An electric cylinder moves a robot's arm: a motor turns a ball nut through two gears, and the screw slides. A lid carries one half of this; design the housing that closes it.

Datum: the joint face with the lid, on the screw's axis. z runs toward the screw's eye.

- Gears: two, 50 across the tips, at x = 0 and 48, from z = 1 to 11.
- Thrust bearing: 47 outside, z = 39 to 48. Its outer ring must slide, and a picked shim of 0.1 to 0.5 behind it sets the preload.
- Screw: 12 mm. Past the nut it needs a bush (14 × 10 long) and a felt wiper (20 × 4).
- Lid: holes for M4 at x = -22 and 70, y = ±22; 4 mm dowels at x = 24, y = ±27.
- Drawn in, the eye's bumper comes to z = 65.
- Thrust: 4.7 kN peak, along z.
- Rain and dust. Four a year.

Bearing, bush and dowels must line up, so the housing is milled from one block of 6061-T6, with the bearing's and dowels' seats bored from the joint face and the bush's from the nose, on the same axis. An oval 16 thick covers the gears in two 53 mm pockets, 12.5 deep. A round drum of 56 carries on to z = 64, just short of the bumper.

The bearing's bore is 47 H7, so the ring slides and the shim alone sets the preload. It ends at z = 48.3, in a shoulder from 47 down to 41. At 4.7 kN these 415 mm² see 11 MPa. The drum's wall is 4.5 mm.

Four M4 threads, 16 deep, hold the thrust. The two nearer its line take most of it: 1.8 kN each, or 204 MPa in the screw. In the nose lie the bush's seat and, outside it, the wiper's, so dirt meets the felt first.

The joint face is sealed with a 1 mm bead of anaerobic flange sealant, laid in one loop round both pockets just before the lid goes on. Between bare faces rain could creep in to the gears, and the dowel holes run through to the weather, so the bead lies inside the dowels and screws, where the face is 2.6 mm wide at its narrowest. This kind lets the metal faces meet; a gasket would upset the preload. It cures slowly on aluminium, so the lid's face is wiped with its activator first. The shim is picked before that, with the joint dry.

The model, in FreeCAD:

```python
"""Cylinder case. Here z = 0 is the lid's outer face, so the joint face, the brief's datum, lies at z = 22."""

import FreeCAD as App
import Part
from FreeCAD import Vector

PZ = Vector(0, 0, 1)
NZ = Vector(0, 0, -1)
SIDES = (1, -1)


def corners(dx, dy, z, x=0, y=0):
    """Four points on a rectangle."""
    return [(x + i * dx, y + j * dy, z) for i in SIDES for j in SIDES]


def level(points, z):
    return [(x, y, z) for x, y, _ in points]


BEARINGS = {"6005": (25, 47, 12), "6003": (17, 35, 10), "6000": (10, 26, 8), "6800": (10, 19, 5), "7906": (30, 47, 9)}
BUSH_D = 14  # outside of a plain bush of 12
LEAD_IN = 0.5
GUIDE_BUSH_L = 10
CYLINDER_M = 1
CYLINDER_Z = 48
CYLINDER_X = CYLINDER_M * CYLINDER_Z
CASE_R, LID_T, CASE_T, CAVITY_R, CAVITY_H, NUT_DRUM_D, CASE_END = 35, 22, 16, 26.5, 12.5, 56, 86
CASE_SCREWS, CASE_DOWELS = corners(CYLINDER_X / 2 + 22, 22, 0, x=CYLINDER_X / 2), [(CYLINDER_X / 2, s * 27, 0) for s in SIDES]
NUT_TO = 70
SHIM_T, WIPER_D, WIPER_T = 0.3, 20, 4
SCREW_D = 12


def boss(part, points, way, d, height):
    for p in points:
        part = part.fuse(Part.makeCylinder(d / 2, height, Vector(*p), way))
    return part.removeSplitter()


def drill(part, points, way, d, depth):
    """Holes from the face that looks along the way."""
    for p in points:
        part = part.cut(Part.makeCylinder(d / 2, depth, Vector(*p), way * -1))
    return part.removeSplitter()


def bore(part, points, way, d, depth):
    """Fitted holes with a lead-in."""
    part = drill(part, points, way, d, depth)
    for p in points:
        part = part.cut(Part.makeCone(d / 2 + LEAD_IN, d / 2 - LEAD_IN, 2 * LEAD_IN, Vector(*p), way * -1))
    return part.removeSplitter()


def gear_case(z, thickness):
    a, b = Vector(0, -CASE_R, z), Vector(CYLINDER_X, -CASE_R, z)
    c, d = Vector(CYLINDER_X, CASE_R, z), Vector(0, CASE_R, z)
    edges = [
        Part.LineSegment(a, b).toShape(),
        Part.Arc(b, Vector(CYLINDER_X + CASE_R, 0, z), c).toShape(),
        Part.LineSegment(c, d).toShape(),
        Part.Arc(d, Vector(-CASE_R, 0, z), a).toShape(),
    ]
    return Part.Face(Part.Wire(edges)).extrude(Vector(0, 0, thickness))


def make_cylinder_case():
    seat = BEARINGS["7906"]
    part = gear_case(LID_T, CASE_T)
    part = boss(part, [(0, 0, LID_T + CASE_T)], PZ, NUT_DRUM_D, CASE_END - LID_T - CASE_T)
    part = drill(part, [(x, 0, LID_T) for x in (0, CYLINDER_X)], NZ, 2 * CAVITY_R, CAVITY_H)  # the sealant's bead runs round both, inside screws and dowels
    part = bore(part, [(0, 0, LID_T + CAVITY_H)], NZ, seat[1], NUT_TO + SHIM_T - LID_T - CAVITY_H)  # H7: it slides over the outer ring
    part = drill(part, [(0, 0, NUT_TO)], NZ, 41, 1)
    part = drill(part, [(0, 0, LID_T)], NZ, SCREW_D + 1, CASE_END - LID_T)
    part = drill(part, [(0, 0, CASE_END)], PZ, WIPER_D, WIPER_T)
    part = bore(part, [(0, 0, CASE_END - WIPER_T)], PZ, BUSH_D, GUIDE_BUSH_L)
    part = drill(part, level(CASE_SCREWS, LID_T), NZ, 4, CASE_T)
    part = bore(part, level(CASE_DOWELS, LID_T), NZ, 4, CASE_T)
    return part


result = make_cylinder_case()
Part.show(result)
```
